Two upright plates, 460 mm apart, carry the seat and back of a lifting wheelchair and need a cross-piece that ties them together and anchors the backrest's actuator; 300 are built a year. Each plate has two 9 mm holes, one 16 mm above and one 16 mm below the datum; the actuator's clevis stands at mid-span with two M6 threads 27 mm apart in its base, and its pin lies 28 mm from that base, 38 mm behind and 10 mm above the datum. The actuator pushes or pulls vertically with up to 4.5 kN, while the seat thrusts rearward on each plate with up to 6 kN, 38 mm inboard of the plate's middle, which turns the plates' front edges inward.

A solid 30 × 50 mm bar of 6061-T6, sawn to 460 mm, does both jobs with square ends and flat faces, and dowels keep its joints from slipping.

The seat's thrust decides where the screws go. It turns each plate by 6 kN × 38 mm = 228 N m. The M8 threads lie 5 mm behind the bar's middle, so the plate bears on the front edge 20 mm ahead of them, and two screws share 11.4 kN.

The 50 mm side stands upright against the actuator. At 4.5 kN the bending moment beside the clevis is 487 N m, or about 45 MPa through the screw holes.

The actuator also twists the bar, by 4.5 kN × 38 mm = 171 N m about the end screws, half of it at each end. With the pull itself that would put 2.9 kN across each M8 screw, while friction (0.15, at 16 kN of preload) holds only 2.4 kN; the clevis's two M6 screws, at 9 kN each, hold 2.7 kN of the 4.5 kN. With screws alone, both joints could slip in their clearance holes and give the backrest play. So each end has two hardened 6 × 20 mm dowels, 12 mm ahead of the screws and level with them, and the clevis has one midway between its screws; each goes 10 mm into either piece. Even without friction a dowel takes at most 4.5 kN, or 159 MPa in shear, which hardened steel bears.

The plates already stand on the chair's arms when the bar slides in between them, so the end dowels are then driven in from outside, before the plates' guards and the screws. The plates' designer is asked for a 6 mm hole for each upper dowel and an upright slot, 6 mm wide and 0.25 mm longer, for each lower one, both right through the plate; the clevis's designer is asked for a 6 mm hole, 10.5 mm deep, in the middle of its base.

The clevis is held by screws from the front through two 6.6 mm holes, so the bar needs no threads there. The dowels' holes are plain, 6 mm wide and 10.5 mm deep; all threads are in the ends, 22 mm of full thread each.

CAD program (build123d, mm):

```python
"""Carrier bar. The seat's thrust would toe the plates in; they bear on the bar's front edge, 20 mm ahead of its screws.

The origin is the bar's middle, 5 mm ahead of the datum midway between the plate's holes; x runs rearward, y up and z to the chair's left.
"""

import math
from build123d import *

PITCH = {2: 0.4, 3: 0.5, 4: 0.7, 5: 0.8, 6: 1, 8: 1.25, 10: 1.5, 12: 1.75}
CORE = {2: 1.6, 3: 2.5, 4: 3.3, 5: 4.2, 6: 5, 8: 6.8, 10: 8.5}  # tapping drills
CLEAR = {3: 3.4, 4: 4.5, 5: 5.5, 6: 6.6, 8: 9}


def along(origin, angle, s, w=0):
    """The point s along and w to the left of a line through origin."""
    a = math.radians(angle)
    return (origin[0] + s * math.cos(a) - w * math.sin(a), origin[1] + s * math.sin(a) + w * math.cos(a))


def less(p, q):
    return (p[0] - q[0], p[1] - q[1])


ORIGIN = (0, 0)
FRAME_IN = 230
CARRIER_BAR_AT = (-130, 385)
CARRIER_BAR = (30, 50)
CARRIER_SCREWS = ((5, -16), (5, 16))
CARRIER_DOWELS = ((-7, -16), (-7, 16))  # in each end; they take the actuator's pull and twist, and are driven in through the plates
DOWEL = (6, 20)  # hardened pins that lie half in each piece
CLEVIS_PIN = 28
CLEVIS_SCREWS = (-13.5, 13.5)
RECLINE_FOOT = (CARRIER_BAR_AT[0] + CARRIER_BAR[0] / 2 + CLEVIS_PIN, CARRIER_BAR_AT[1] + 10)


def rounded(corners, origin=ORIGIN):
    """A polygon through (x, y) or (x, y, radius) corners."""
    with BuildSketch() as sketch:
        Polygon(*[less(c, origin) for c in corners], align=None)
        for c in corners:
            if len(c) > 2:
                fillet(sketch.vertices().sort_by_distance(less(c, origin))[0], c[2])
    return sketch.sketch


def turned(profile):
    """A solid of revolution about Z through (radius, z) or (radius, z, corner radius) points."""
    with BuildPart() as part:
        revolve(Plane.XZ * rounded(profile), Axis.Z)
    return part.part


def bore(d, depth, lead=0):
    mouth = [(d / 2 + lead, 0), (d / 2, -lead)] if lead else [(d / 2, 0)]
    return turned([(0, 0), *mouth, (d / 2, -depth), (0, -depth)])


def tapped(m, depth):
    """A blind thread, with its core drilled three pitches deeper."""
    core, end = CORE[m] / 2, -depth - 3 * PITCH[m]
    return turned([(0, 0), (m / 2, 0), (m / 2, -depth), (core, -depth), (core, end), (0, end - 0.6 * core)])


def cut(cutter, *places):
    with Locations(*places):
        add(cutter, mode=Mode.SUBTRACT)


def spot(point, z=0, way=(0, 0, 1)):
    """A place whose Z points out of the work."""
    return Location(Plane(origin=(*point, z), z_dir=way))


def top(point, z):
    return spot(point, z)


def under(point, z):
    return spot(point, z, (0, 0, -1))


def edgewise(point, angle, z=0):
    return spot(point, z, (*along(ORIGIN, angle, 1), 0))


def crossbar(section, length, m, depth, holes):
    """A bar along Z, centred, with the same tapped holes in both ends."""
    with BuildPart() as part:
        with BuildSketch():
            Rectangle(*section) if isinstance(section, tuple) else Circle(section / 2)
        extrude(amount=length / 2, both=True)
        cut(tapped(m, depth), *[place(p, z) for p in holes for place, z in ((top, length / 2), (under, -length / 2))])
    return part.part


with BuildPart() as part:
    add(crossbar(CARRIER_BAR, 2 * FRAME_IN, 8, 22, CARRIER_SCREWS))
    cut(bore(CLEAR[6], CARRIER_BAR[0]), *[edgewise((CARRIER_BAR[0] / 2, RECLINE_FOOT[1] - CARRIER_BAR_AT[1]), 0, z) for z in CLEVIS_SCREWS])
    cut(bore(DOWEL[0], DOWEL[1] / 2 + 0.5), *[place(p, z) for p in CARRIER_DOWELS for place, z in ((top, FRAME_IN), (under, -FRAME_IN))])
    cut(bore(DOWEL[0], DOWEL[1] / 2 + 0.5), edgewise((CARRIER_BAR[0] / 2, RECLINE_FOOT[1] - CARRIER_BAR_AT[1]), 0))  # the clevis's dowel

result = part.part
```
